- Three of these hold a stack of twelve resin blocks together against air pressure; 60,000 are needed a year.
- Each lies in a straight hole through the stack, blind at both ends. The floors are 182 mm apart, and the hole narrows to 4.7 mm near them.
- Through each floor comes an M3 screw, which reaches 6.5 mm past it and pulls the rod with 750 N.
- The rod must never touch both floors, even when all twelve blocks come out short, or the stack would stay loose.
- Stacks with more or fewer middle blocks, each 16 mm long, will follow.
- Wash water may creep in past the screw heads. 0 to 45 °C.

This is a tension member whose length changes with the stack, so it is cut from stock: bright round bar, sawn, then faced, drilled and tapped at both ends. Another stack needs only another length.

The bar is 4.5 mm thick. That passes the 4.7 mm hole and leaves 0.75 mm of steel round an M3 thread. The weakest section is there: π/4 × (4.5² − 3²) = 8.8 mm², and 750 N / 8.8 mm² = 85 MPa, which is low for steel.

At 180.5 mm the rod is 1.5 mm shorter than the distance between the floors. This allows each of the twelve blocks to be 0.125 mm short before the rod touches both. With the whole gap at one end, that screw still has 5 mm of thread. The threads are 8 mm deep in 10 mm holes, so no screw reaches the bottom.

Free-cutting steel suits the small taps. Zinc plating protects it from the water.

The part in OpenSCAD (millimetres):

```openscad
// Tie rod.

$fn = 96;

PITCH = 16;
STATIONS = 10;
ROD_D = 4.5;
ROD_TAP = 8;
ROD_DRILL = 10;
ROD_FLOOR = 9;
ROD_DRAW = 1.5;
END_W = 20;
HEAD_Y = END_W + STATIONS * PITCH + END_W / 2;
UNIT_Y = HEAD_Y + END_W / 2;
ROD_L = UNIT_Y - 2 * ROD_FLOOR - ROD_DRAW;
eps = 0.01;

// A solid round z from [diameter, from, to] steps.
module turned(steps) {
    rotate_extrude()
        for (s = steps)
            translate([0, s[1]])
                square([s[0] / 2, s[2] - s[1]]);
}

module tapped_hole() {
    turned([[3, -eps, ROD_TAP], [2.5, 0, ROD_DRILL]]);
}

module rod() {
    difference() {
        cylinder(d = ROD_D, h = ROD_L);
        tapped_hole();
        translate([0, 0, ROD_L])
            rotate([180, 0, 0])
                tapped_hole();
    }
}

rod();
```
